Ten times a year we need the turning wrist of a robot hand. Zero is the forearm's lower end, up is toward the elbow. Two 6801 bearings (12 × 21 × 5, inner ring 14.9 across) sit at 0 to 5 and 13 to 18 mm. A servo above turns the wrist by ±80° with up to 0.9 N m, through a flat bar 5 mm wide and 11 mm long, between 58.5 and 61.5 mm. The bar's screw head reaches down to 56.9 mm, and the servo's case begins at 62 mm.

Five finger cords come down 12 to 16 mm off the axis at 68 mm, all on one side, the outer two some 55° either way from its middle, and must enter a plastic liner, 6 mm across, that reaches from 0 to 25 mm on the axis. Together they pull the hand upward with 175 N, and none of that may reach the servo. The hand has a round plug, 17.8 mm across and 9.5 mm long. Its face lies at −16 mm, with cross screws at −11 mm. The wrist is in plain view.

One turned piece joins servo, bearings and hand, so no joint in between can work loose. The shaft is 11.98 mm, to be bonded in the bearings. A 14.9 mm shoulder rests on the lower inner ring and takes the cords' pull there. At the top a slot 5.2 mm wide and 5.1 mm deep slips over the servo's bar. It leaves 0.5 mm under the screw head, so only torque passes.

The cords need a way in from the side. A milled window from 23 to 43 mm opens the shaft to its 5.9 mm bore, which also grips the liner. What remains is an open channel with a 3 mm wall. Its torsion constant is about 150 mm⁴, so 0.9 N m makes 900 × 3/150 = 18 MPa. Aluminium takes that easily.

Sharp edges on the window would fray the cords. It is open to 70° on either side of its middle, but the wrist turns 80°, and an outer cord then comes from up to 135°, so its 35 N drag it round the wall at one side of the window, outside and at the bore. So the wall is rounded over its full thickness all round the window, to just over 1.5 mm, and polished until no line is left where the rounding meets the shaft and the bore.

Below, the body widens to 27 mm as the visible wrist. An 18 mm socket, 10 mm deep, takes the hand's plug, with sunk seats for two cross screws.

CAD program (CadQuery, mm):

```python
"""Wrist tube. From the wrist servo's horn through two bearings to the black wrist. The tendons enter by its window, and turn on the mouth of a liner. Here z = 0 is the elbow's axis and up is toward the elbow; the forearm's lower end, the brief's zero, is at z = -160."""

import cadquery as cq

FOREARM, WRIST_LENGTH = 160, 16
CLEAR = {1.7: 1.9, 2: 2.2, 2.2: 2.6, 2.5: 2.7, 2.9: 3.4, 3: 3.4, 4: 4.5, 5: 5.5}
LEAD_IN = 0.4
BEARINGS = {"6805": (25, 37, 7, 28.8), "6801": (12, 21, 5, 14.9), "6704": (20, 27, 4, 22.2), "F688": (8, 16, 5, 10.6), "695": (5, 13, 4, 7.6), "624": (4, 13, 5, 6.9)}
SLIP = 0.02
WRIST_SERVO = (6, 6, 17, 16, 8)
WRIST_HORN = (5, 11)
SHELF_Z = -90
WRIST_D = 27
WRIST_BORE = 5.9
WRIST_SOCKET = 18
WRIST_WINDOW = (-137, -117)
WINDOW_FLOOR = -1.5
WINDOW_EDGES = (1.55, 1.6)  # radii at its sides and its ends, just over half the wall; polished, for the tendons slide on them
WRIST_SCREW_SEAT = (4.6, 11)
WRIST_SLOT = 5.1  # its depth: the servo's horn and the head of its screw have end float in it

WRIST_SCREW_Z, WRIST_SOCKET_DEPTH = 5, 10
WRIST_SERVO_TOP, WRIST_SHAFT = SHELF_Z - WRIST_SERVO[4], BEARINGS["6801"][0] - SLIP
WRIST_TOP = WRIST_SERVO_TOP - 0.5

bore, _, _, ring = BEARINGS["6801"]
top, floor, end, slot = WRIST_TOP, WRIST_TOP - WRIST_SLOT, -FOREARM - WRIST_LENGTH, WRIST_HORN[0] / 2 + 0.1
shaft, (seat, level) = WRIST_SHAFT, WRIST_SCREW_SEAT

part = (
    cq.Workplane("XZ")
    .polyline([
        (CLEAR[2] / 2, top),
        (shaft / 2 - 0.6, top),
        (shaft / 2, top - 0.6),
        (shaft / 2, -FOREARM),
        (ring / 2, -FOREARM),
        (ring / 2, -FOREARM - 1),
        (WRIST_D / 2 - 1, -FOREARM - 1),
        (WRIST_D / 2, -FOREARM - 2),
        (WRIST_D / 2, end + 1),
        (WRIST_D / 2 - 1, end),
        (WRIST_SOCKET / 2 + 0.5, end),
        (WRIST_SOCKET / 2, end + 0.5),
        (WRIST_SOCKET / 2, end + WRIST_SOCKET_DEPTH),
        (WRIST_BORE / 2, end + WRIST_SOCKET_DEPTH + 2),
        (WRIST_BORE / 2, floor - 2),
        (CLEAR[2] / 2, floor - 2),
    ])
    .close()
    .revolve(360, (0, 0, 0), (0, 1, 0))
)

horn_slot = (
    cq.Workplane("XZ")
    .polyline([
        (slot, floor),
        (slot, top - LEAD_IN),
        (slot + LEAD_IN, top),
        (-slot - LEAD_IN, top),
        (-slot, top - LEAD_IN),
        (-slot, floor),
    ])
    .close()
    .extrude(bore, both=True)
)
part = part.cut(horn_slot)

# the window, less the round edges that it leaves on the wall; the cutter's radius may stay in its corners
(low, high), (sides, ends), middle = WRIST_WINDOW, WINDOW_EDGES, (shaft + WRIST_BORE) / 4
window = (
    cq.Workplane("XY")
    .box(20, WINDOW_FLOOR + sides - 0.1 + 10, high - low + 2 * (ends - 0.1), centered=(True, False, False))
    .translate((0, -10, low - ends + 0.1))
)
side_edges = (
    cq.Workplane("XY", origin=(0, 0, low - 5))
    .pushPoints([(middle, WINDOW_FLOOR + sides), (-middle, WINDOW_FLOOR + sides)])
    .circle(sides)
    .extrude(high - low + 10)
)
window = window.cut(side_edges)
for z in (low - ends, high + ends):
    end_edge = cq.Solid.makeTorus(middle, ends, cq.Vector(0, 0, z), cq.Vector(0, 0, 1))
    window = window.cut(cq.Workplane(obj=end_edge).rotate((0, 0, 0), (0, 0, 1), 90))
part = part.cut(window)

screw_plane = cq.Workplane("XZ", origin=(0, 0, end + WRIST_SCREW_Z))
part = part.cut(screw_plane.circle(CLEAR[2.2] / 2).extrude(20, both=True))
for side in (-1, 1):
    part = part.cut(screw_plane.workplane(offset=side * level).circle(seat / 2).extrude(side * (20 - level)))

result = part
```
